Carry a glass code disc on the tail of a motor shaft at 3,000 rpm, so that its track runs true and its front face stays exactly 5 mm behind the shaft's shoulder. The disc is 25 mm across and 0.5 mm thick with an 8 mm bore, and must allow a few hundredths of a millimetre of adjustment while it is centred by eye under a microscope. The shaft's tail is 3.98 mm in diameter and 6 mm long behind a 5.9 mm shoulder, with a flat 0.3 mm deep and 3 mm long centred 2.5 mm from the shoulder; a lamp beside the hub limits it to 15 mm in diameter, and 3,000 a year are required.

Bore, seat and spigot must run true to each other, so the hub is turned from 6061-T6, which also keeps it light.

Its front face rests on the shaft's shoulder and the disc lies 5 mm behind, so one turned length fixes the disc's place. The body is 11 mm across. That gives the glass a flat ring 1.5 mm wide to be bonded on.

The spigot is 7.94 mm in an 8 mm bore. The 0.06 mm of play lets the disc be shifted until its track runs true, and then the glue holds it. The spigot is 1 mm long and so ends flush with the shaft.

One M2 hole, halfway along the body, meets the shaft's flat. The wall there is 3.5 mm, so a 3 mm set screw disappears inside it and nothing sticks out as the hub turns. The 4 mm bore is a slip fit on the tail.

CAD program (CadQuery, mm):

```python
"""Disc hub."""

import cadquery as cq

EDGE = 0.3
DISC_BORE = 8
DISC_HUB_D, DISC_HUB_L, DISC_HUB_BORE, DISC_SPIGOT_L, DISC_SPIGOT_PLAY = 11, 5, 4, 1, 0.06
M2_HUB = (2, 4.4)  # diameter, thread depth

bore, body, spigot, end = DISC_HUB_BORE / 2, DISC_HUB_D / 2, (DISC_BORE - DISC_SPIGOT_PLAY) / 2, DISC_HUB_L + DISC_SPIGOT_L

hub = (
    cq.Workplane("XZ")
    .polyline([
        (bore + EDGE, 0), (body - EDGE, 0), (body, EDGE), (body, DISC_HUB_L),
        (spigot, DISC_HUB_L), (spigot, end - EDGE), (spigot - EDGE, end),
        (bore, end), (bore, EDGE),
    ])
    .close()
    .revolve(360, (0, 0), (0, 1))
)

# The set screw's hole, through one wall into the bore
d, thread = M2_HUB
set_screw = cq.Workplane("YZ", origin=(body, 0, DISC_HUB_L / 2)).circle(d / 2).extrude(-thread)

result = hub.cut(set_screw)
```
